A road wheel of a small crawler runs in a swinging fork of two 3 mm steel cheeks. This part joins the cheeks and carries the foot of the suspension spring. Measure from the fork's pivot axis.

1. The cheeks' inner faces are 39.2 mm apart.
2. The spring, 15 mm across, stands midway between them, 30 mm along the fork, on a face 6 mm below the axis. It presses with up to 106 N.
3. A steel guide inside the spring has a spigot 5.8 mm across and 2 mm long, to be fixed in this part for good.
4. The wheel's top is 14 mm below the axis.
5. Each cheek ends 4 mm beyond the spring's centre, on the side away from the pivot.
6. The fork must come out square without elaborate clamping.

Mud and water all round. Yearly need: 600.

This is a short beam between two plates, and helps to place them for welding as well. It is laser-cut from 3 mm S235, which welds readily to the cheeks, and is powder coated with the finished fork.

With 106 N in the middle of 39.2 mm the moment is 1,040 N mm. Across the 6 mm hole the section is 14 × 3 mm, with a modulus of 21 mm³, so the stress is 49 MPa. The underside clears the wheel by 5 mm.

The body is 20 mm wide, which gives the 15 mm spring a full seat. A tab of 8 mm at each end enters a slot in the cheek, and the shoulders beside it set the distance there before welding. The tabs alone don't make the fork square: with 0.2 mm of play in the slot each cheek can turn by 1.4°, and if the two turn opposite ways, their pivot holes, 27 mm away, are 1.4 mm out of line. So a 12 mm bar goes through the pivot holes and a 5.5 mm bar through the wheel's holes, each with a 39.2 mm spacer tube between the cheeks, and a hand clamp holds the cheeks against the tubes while the fork is tacked. The tabs are 2.5 mm long, so a recess of 0.5 mm is left for the weld. They sit 4 mm toward the pivot from the spring's centre; placed centrally, their slots would break out of the cheeks' edge.

The guide's spigot fills 2 mm of the hole, and a plug weld fills the last millimetre.

CAD program (OpenSCAD, mm):

```openscad
// Arm bridge.
//
// The origin is under the spring's centre, on the underside; z is up and x points
// away from the pivot, whose axis runs along y at x = -30, z = 9.

$fn = 96;

PLATE = 3;
FRAME_GAP = 48;
BUSH = [10, 12, 18, 4, 1];  // flanged plain bearing, ISO 3547: bore, outside, flange, length, flange thickness
SIDE_PLAY = 0.4;
FORK_INSIDE = FRAME_GAP - 2 * (SIDE_PLAY + BUSH[4] + PLATE);
BRIDGE_WIDTH = 20;
TAB_WIDTH = 8;
TAB_X = -4;
GUIDE_HOLE = 6;

module bridge() {
    linear_extrude(PLATE)
        difference() {
            union() {
                square([BRIDGE_WIDTH, FORK_INSIDE], center = true);
                translate([TAB_X, 0])
                    square([TAB_WIDTH, FORK_INSIDE + 2 * PLATE - 1], center = true);
            }
            circle(d = GUIDE_HOLE);
        }
}

bridge();
```
